Design the spring for pins 1, 3, 5 and 7 of an RJ45 jack. Datum: jack's front y 0, board top z 0.

It is soldered in a 0.9 hole at y 14.2, in a 1.6 board. An insulator grips it there from z 0 to 2.5, in a seat 1.0 wide and 0.4 front to back. It reaches forward through a guide slot, 0.62 wide, at y 8.7 to 10.2, whose roof at z 5.33 should preload it by 0.1.

The plug slides in from the front over a floor at z 4.3, and its blade finally holds the spring's crest, near y 7, down at z 5.0 to 5.25. Adjacent contacts are 1.02 to each side, their posts at y 16 and their beams passing above this one's bend at about z 6.

It must press with at least 1 N, carry 1.5 A and last 750 matings. We use 1.92 million a year.

The plug holds the crest only 0.32 to 0.57 mm below its free height, and that must give at least 1 N without a lasting set. I use phosphor bronze in spring temper, 0.4 thick. A 7 mm beam averaging 0.8 wide gives about 4 N/mm, but the post and its bend give too and leave about 3.3, so 1.05 to 1.9 N. As drawn, the least is only 5% over 1 N, and a strip 0.01 thinner uses that up. The knee must go up by 0.05, from z 5.4 to 5.45, before the die is cut, for 1.2 to 2.05 N. That lifts the beam by 0.04 at the guide slot, so the slot's roof must go up too, from z 5.33 to 5.37, or the preload grows from 0.1 to 0.14.

Bending peaks at the post, so the strip is 1.1 wide there and narrows to 0.48 at the guide slot. At 2.05 N the bend sees 2.05 x 7 / 0.029 = 495 MPa, against some 550 for the strip. This is the tight point, to be tested.

The ramp drops at 20° to a tip below the plug's floor, so a plug can't catch it. The tail is 0.48 wide for its hole and widens over 1 mm into the seat.

A fast progressive die makes it, with bend radii of 1.5, and gold over nickel protects the contact area.

CAD program (FreeCAD, mm):

```python
"""Short contact."""

import FreeCAD as App
import Part
from FreeCAD import Vector
from math import atan2, cos, degrees, radians, sin

JACK_H = 16.2
JACK_L = 18
STOP_Y = 8.7
COMB_L = 1.5
TAIL_L = 3
CONTACT_W, CONTACT_T, CONTACT_R, SHANK_W, SHANK_LEAD = 0.48, 0.4, 1.5, 1.1, 1
KNEE_Y = 7.2
RAMP_L = 5.2
RAMP_ANGLE = 20
ROOT_L = 2
SHORT = (14.2, 4.6, 5.4)


def ahead(point, length, angle):
    """The point that lies so far from another, at this angle."""
    return point[0] + length * cos(radians(angle)), point[1] + length * sin(radians(angle))


def contact_line(tail_y, post_z, knee_z):
    return [(tail_y, -TAIL_L), (tail_y, post_z), (KNEE_Y, knee_z), ahead((KNEE_Y, knee_z), -RAMP_L, RAMP_ANGLE)]


def beside(line, d):
    """The line shifted by d to its left, with sharp corners."""
    angles = [degrees(atan2(q[1] - p[1], q[0] - p[0])) for p, q in zip(line, line[1:])]
    return [
        ahead(p, d / cos(radians((b - a) / 2)), (a + b) / 2 + 90)
        for p, a, b in zip(line, angles[:1] + angles, angles + angles[-1:])
    ]


def prism(points, direction):
    """Solid swept from a closed outline along a vector."""
    return Part.Face(Part.makePolygon(points + points[:1])).extrude(direction)


def bent(line, t, r, width):
    """Strip of sheet t thick along a mid-line in y and z, bent to the left to the inner radius r."""
    inner, outer = beside(line, t / 2), beside(line, -t / 2)
    strip = prism([Vector(-width / 2, y, z) for y, z in inner + outer[::-1]], Vector(width, 0, 0))
    for corners, radius in ((inner[1:-1], r), (outer[1:-1], r + t)):
        for y, z in corners:
            corner = Vector(0, y, z)
            edge = min(strip.Edges, key=lambda e: e.CenterOfMass.distanceToPoint(corner))
            strip = strip.makeFillet(radius, [edge])
    return strip


def mirrored(half):
    """A whole outline from its right half."""
    return half + [(-x, *rest) for x, *rest in reversed(half) if x]


def contact_shank():
    """Right half of the lead-in from the tail to the wide part that is pressed into the insulator, in x and z."""
    return [(CONTACT_W / 2, 0), (SHANK_W / 2, SHANK_LEAD)]


def contact_taper(tail_y):
    """Right half of the beam, in x and y: it keeps the shank's width round the bend, and narrows to the guide slot."""
    return [(SHANK_W / 2, tail_y - ROOT_L), (CONTACT_W / 2, STOP_Y + COMB_L)]


kind = SHORT

beam_outline = mirrored([(SHANK_W / 2, JACK_L), *contact_taper(kind[0]), (CONTACT_W / 2, 0)])
beam = prism([Vector(x, y, -JACK_H) for x, y in beam_outline], Vector(0, 0, 2 * JACK_H))

shank_outline = mirrored([(CONTACT_W / 2, -TAIL_L), *contact_shank(), (SHANK_W / 2, JACK_H)])
shank = prism([Vector(x, 0, z) for x, z in shank_outline], Vector(0, JACK_L, 0))

strip = bent(contact_line(*kind), CONTACT_T, CONTACT_R, SHANK_W)
result = strip.common(beam).common(shank).removeSplitter()
Part.show(result)
```
